Two motors sit in a bulge on the right of a robot's forearm, and their plugs are reached from the side. This part closes that side.

The joint plane is 73 mm from the forearm's axis at x 0 and leans outward by 8° toward the front. x is measured forward along this slope. The plane runs from x -112 to 260 and about 70 mm to each side. Outside, the part should continue the forearm's bulge, whose flat flank lies 130 mm from the axis. The forearm has M4 threads, 8.5 deep, at x 0, 121 and 242, z ±63.5. A rubber seal, 0.8 mm thick when squeezed, lies between. From x 84 forward the plugs and motors stand up to 12 mm out through the plane.

The forearm swings at the end of the arm, so weight counts. IP67, coolant, knocks from workpieces. 3,000 a year.

The shape is a slanted slice of the bulge, hollow and curved, so it is cast. A356 is light and takes a knock better than plastic. A gravity die gives a clean skin at 3,000 a year and costs less than a pressure die.

The walls are nominally 3.5 mm, and about 3 round the screws' grooves. Behind x -60 the bulge swells at up to 49°. An inside set in only square to the forearm's axis would leave a wall of 3.5 × cos 49° = 2.3 mm there, too thin to fill surely in a gravity die. So the inside also stands 1.6 mm forward along that axis, and 2.3 + 1.6 × sin 49° = 3.5 mm is left square to the skin. The outside follows the forearm's own section, so the two run on flush. The end faces have 2° of draft.

The screws stand inside the outline. Grooves that open to the side lead down to their heads, and a straight key reaches them. Each seat is milled 4 mm above the joint. A 12 mm screw then passes 4 of metal and 0.8 of rubber and holds 7.2 mm of thread. The joint face is milled flat. Screws 121 mm apart are far apart for a thin rim, so the IP67 test should look there first, and at the front end, where about 175 mm of seal runs from screw to screw.

The forearm's six threads alone would leave the rear end worse: the joint runs on 112 mm behind x 0, and about 340 mm of seal round that end would have no screw to press it. So two more M4 screws stand at x -90, z ±55, in grooves like the others. Between them 2 × 22 + 114 = 158 mm of seal runs round the end, still more than the 121 mm along the sides, so the IP67 test should look there too. The forearm's designer is asked for two M4 threads there, 8.5 deep, in bosses 13 deep, and the seal's designer for two 4.5 mm holes. Without them the part can't be relied on for IP67.

CAD program (CadQuery, mm):

```python
"""Forearm cover, lying on its joint face at z = 0: x is the brief's x, y is the brief's z, and z points out of the forearm."""

import math
import cadquery as cq

STOCK, COVER_STOCK = 3, 1.5  # on castings
DRAFT = 1.5
SQUEEZED = 0.8  # of a rubber seal's free thickness
GASKET_SHEET = 1
GASKET = SQUEEZED * GASKET_SHEET
CLEARANCE = {4: 4.5}
COUNTERBORE = {4: 8}


def polar(radius, angle, centre=(0, 0)):
    return centre[0] + radius * math.cos(math.radians(angle)), centre[1] + radius * math.sin(math.radians(angle))


def flipped(points):
    return [(p[0], -p[1], *p[2:]) for p in reversed(points)]


def oblong(x0, x1, y0, y1, r):
    """The four corner circles of a rounded rectangle."""
    return [(x1 - r, y1 - r, r), (x0 + r, y1 - r, r), (x0 + r, y0 + r, r), (x1 - r, y0 + r, r)]


def grown(circles, by):
    return [(x, y, r + by) for x, y, r in circles]


def slope(angle):
    return math.tan(math.radians(angle))


FOREARM_REAR, BULGE_START, BULGE_FULL, TUBE_END, FOREARM_FRONT = 263, 275, 365, 640, 686
ROOT_RADIUS = 66
TUBE_RADII = (60, 47)
BULGE = [(-38, 51, 20), (-110, 61, 8), (-119.5, 34, 10), (-120.5, 0, 10)]  # the upper corner circles of the motor bulge: y, z, r
COVER_SLANT, COVER_ENDS, COVER_WALL = 8, (-112, 260), 3.5
ROOM_FORWARD = 1.6  # along the forearm; keeps the full wall, square to the skin, where the bulge swells at up to 49 degrees
COVER_FACE = cq.Plane((415, -73, 0), (*polar(1, -COVER_SLANT), 0), (*polar(1, -90 - COVER_SLANT), 0))
COVER_SCREWS = [(x, z) for x in (0, 121, 242) for z in (63.5, -63.5)] + [(-90, 55), (-90, -55)]  # the last two press the seal round the rear end


def outline(workplane, circles):
    """The belt round circles (x, y, r) listed anticlockwise."""
    pairs = list(zip(circles, circles[1:] + circles[:1]))
    normals = [math.degrees(math.atan2(b[1] - a[1], b[0] - a[0]) - math.acos((a[2] - b[2]) / math.dist(a[:2], b[:2]))) for a, b in pairs]
    belt = workplane.moveTo(*polar(circles[0][2], normals[-1], circles[0]))
    for k, (a, b) in enumerate(pairs):
        start, end = normals[k - 1], normals[k]
        sweep = (end - start) % 360
        belt = belt.threePointArc(polar(a[2], start + sweep / 2, a), polar(a[2], end, a))
        belt = belt.lineTo(*polar(b[2], end, b))
    return belt.wire()


def lofted(plane, levels, ruled=True):
    """A solid through (height, circles) levels over the plane."""
    wires = [outline(cq.Workplane(plane).workplane(offset=z), circles).val() for z, circles in levels]
    return cq.Workplane(obj=cq.Solid.makeLoft(wires, ruled))


def eased(start, end, at):
    """A smooth step from 0 at the start to 1 at the end."""
    t = (min(max(at, start), end) - start) / (end - start)
    return t * t * (3 - 2 * t)


def forearm_body(wall, x0, x1):
    """Round at the root, swelling to the right into the motor bulge."""
    levels = []
    for x in [x0 + (BULGE_FULL - x0) * k / 7 for k in range(8)] + [x1]:
        t = eased(BULGE_START, BULGE_FULL, x)
        tube = TUBE_RADII[0] + (TUBE_RADII[1] - TUBE_RADII[0]) * (x - BULGE_FULL) / (TUBE_END - BULGE_FULL)
        root = [(*polar(6, a), ROOT_RADIUS - 6) for a in (0, 80, 120, 155, 180)]
        upper = [tuple(u + (v - u) * t for u, v in zip(a, b)) for a, b in zip(root, [(0, 0, tube), *BULGE])]
        levels.append((x, grown(upper + flipped(upper[1:-1]), -wall)))
    return lofted("YZ", levels[:-1], ruled=False).union(lofted("YZ", levels[-2:]))


def forearm_cover_body(wall):
    """The slanted slice of the bulge, lying on its joint face, or the room inside it."""
    if wall:
        forearm = forearm_body(wall, FOREARM_REAR, FOREARM_FRONT).translate((ROOM_FORWARD, 0, 0))
    else:
        forearm = forearm_body(0, FOREARM_REAR - STOCK - 1, FOREARM_FRONT + STOCK + 1)
    joint = cq.Workplane(COVER_FACE).workplane(offset=GASKET).plane.location
    body = cq.Workplane(obj=forearm.val().moved(joint.inverse))

    x0, x1 = COVER_ENDS[0] + 0.5 + 1.1 * wall, COVER_ENDS[1] - 0.5 - 1.1 * wall
    base, ends = -COVER_STOCK - wall / 3, oblong(x0, x1, -100, 100, 10)
    body = body.intersect(lofted("XY", [(base, ends), (base + 80, grown(ends, -80 * slope(2)))]))

    for x, z in COVER_SCREWS:  # grooves down to the screw heads
        groove, floor = grown([(x, z, 4.2), (x, math.copysign(80, z), 4.2)], 0.8 * wall), 4 + COVER_STOCK - 3 * wall
        body = body.cut(lofted("XY", [(floor, groove), (70, grown(groove, 65 * slope(DRAFT)))]))
    return body


cover = forearm_cover_body(0).cut(forearm_cover_body(COVER_WALL))

# joint face
cover = cover.cut(cq.Workplane("XY").center(sum(COVER_ENDS) / 2, 0).rect(422, 190).extrude(-2))

# cover screws
cover = (
    cover.copyWorkplane(cq.Workplane("XY", origin=(0, 0, 6)))
    .pushPoints(COVER_SCREWS)
    .cboreHole(CLEARANCE[4], COUNTERBORE[4], 2, 8)
)

result = cover
```
